- One layer of a servo motor's stator core, 63 mm long in all. 504,000 layers a year.
- Datum: motor axis, with one tooth at 0°.
- Rotor: 48 mm diameter, ten poles, about 0.9 T in the gap; 3,000 rpm, so 250 Hz.
- Winding: twelve coils, each round one tooth, laid by a needle that needs 2 mm between insulating lips 0.2 mm proud on each side.
- Housing: seat 82 mm (−0.035/0), aluminium, fitted warm. It must hold 13.5 N m.
- A 4 mm dowel stands in from the housing at 270°, its tip 39.55 mm from the axis.
- Plastic end formers have three pegs, 2.4 mm at the root, 38 mm from the axis at 0°, 90° and 180°.
- The layers must become one solid stack.

Half a million identical sheets justify a progressive die. M400-50A at 0.5 mm is an ordinary grade that suits 250 Hz without the price of thinner sheet.

The bore is 49 mm, for a 0.5 mm running gap. Each tooth collects the flux of a 12.8 mm pitch, so at 6.6 mm wide it runs near 0.9 × 12.8/6.6 = 1.75 T. The ring behind the slots is 3.8 mm at its thinnest and carries half that flux, at about 1.5 T. Slot mouths of 2.4 mm leave the needle its 2 mm between the lips.

The outside is 82.1 mm, which gives 0.10 to 0.135 mm of shrink. The peg holes, the 4.1 mm keyway for the dowel and four notches for weld seams all lie behind teeth, where the ring is deepest.

The part in FreeCAD (millimetres):

```python
"""Stator lamination."""

import math
import FreeCAD as App
import Part
from FreeCAD import Vector

STATOR_SEAT_D = 82
DOWEL_D = 4
TEETH = 12
SHEET = 0.5
STATOR_BORE_D = 49
STATOR_GRIP = 0.1  # the least of the shrink fit, 0.135 the most: it grips until the housing passes 127 C
TOOTH_W, TOOTH_FROM, TOOTH_TO, SLOT_MOUTH, SLOT_R = 6.6, 25.8, 36, 2.4, 0.4
HALF_PITCH = 180 / TEETH
PIN_HOLE_D, PIN_PCD, PIN_ANGLES = 2.5, 76, (0, 90, 180)  # stacking holes, uneven, so that the formers go on one way
SEAM_NOTCH_D, SEAM_ANGLES = 2.4, (30, 150, 210, 330)  # weld notches
KEYWAY_W, KEYWAY_R = DOWEL_D + 0.1, 39.3  # behind the lowest tooth, for the dowel


def polar(r, angle):
    return r * math.cos(math.radians(angle)), r * math.sin(math.radians(angle))


def turned(point, angle):
    """A point (x, y, ...) turned about the origin."""
    c, s = polar(1, angle)
    return (point[0] * c - point[1] * s, point[0] * s + point[1] * c, *point[2:])


def slope(angle):
    return math.tan(math.radians(angle))


def mirrored(half, axis):
    """The corners of a half, followed by their images with x (axis 0) or y (axis 1) turned round."""
    return half + [tuple(-v if k == axis else v for k, v in enumerate(p)) for p in reversed(half)]


def outline(points):
    """A face through corners (x, y), or (x, y, radius) where the corner is rounded."""
    corners = [Vector(p[0], p[1], 0) for p in points]
    bends = []  # the points where each corner starts, has its middle and ends
    for i, p in enumerate(points):
        corner = corners[i]
        if len(p) == 2:
            bends.append((corner, corner, corner))
            continue
        radius = p[2]
        back = (corners[i - 1] - corner).normalize()
        ahead = (corners[(i + 1) % len(corners)] - corner).normalize()
        half_angle = back.getAngle(ahead) / 2
        reach = radius / math.tan(half_angle)
        middle = corner + (back + ahead).normalize() * (radius / math.sin(half_angle) - radius)
        bends.append((corner + back * reach, middle, corner + ahead * reach))
    edges = []
    for i, (start, middle, end) in enumerate(bends):
        edges.append(Part.LineSegment(bends[i - 1][2], start).toShape())
        if len(points[i]) == 3:
            edges.append(Part.Arc(start, middle, end).toShape())
    return Part.Face(Part.Wire(edges))


def beside_slot(x, gap):
    """How far across a tooth, at x along it, one may go and leave this gap in the middle of the slot."""
    return x * slope(HALF_PITCH) - gap / 2 / math.cos(math.radians(HALF_PITCH))


def slot_wall(lip, radius):
    """Corners of a slot that lies along +x, from under one tooth tip round to the other."""
    half = [turned(p, -HALF_PITCH) for p in ((TOOTH_FROM, TOOTH_W / 2 + lip), (TOOTH_FROM, TOOTH_W / 2, radius), (TOOTH_TO, TOOTH_W / 2, radius))]
    both = mirrored(half, 1)
    return both[:3] + [(TOOTH_TO / math.cos(math.radians(HALF_PITCH)), 0, radius)] + both[3:]


def slot_outline():
    """The slot with its mouth, open into the bore."""
    inside = STATOR_BORE_D / 2 - 1.5
    return [(inside, -SLOT_MOUTH / 2), *slot_wall(beside_slot(TOOTH_FROM, SLOT_MOUTH) - TOOTH_W / 2, SLOT_R), (inside, SLOT_MOUTH / 2)]


KEYWAY = mirrored([(KEYWAY_W / 2, -STATOR_SEAT_D / 2 - 0.6, 0.3), (KEYWAY_W / 2, -KEYWAY_R, 0.3)], 0)

d = STATOR_SEAT_D + STATOR_GRIP
up = Vector(0, 0, SHEET)
slot = outline(slot_outline()).extrude(up)

ring = Part.makeCylinder(d / 2, SHEET).cut(Part.makeCylinder(STATOR_BORE_D / 2, SHEET))
cuts = [slot.rotated(Vector(0, 0, 0), Vector(0, 0, 1), HALF_PITCH + i * 360 / TEETH) for i in range(TEETH)]
cuts += [Part.makeCylinder(PIN_HOLE_D / 2, SHEET, Vector(*polar(PIN_PCD / 2, a), 0)) for a in PIN_ANGLES]
cuts += [Part.makeCylinder(SEAM_NOTCH_D / 2, SHEET, Vector(*polar(d / 2, a), 0)) for a in SEAM_ANGLES]
cuts.append(outline(KEYWAY).extrude(up))

result = ring.cut(cuts).removeSplitter()
Part.show(result)
```
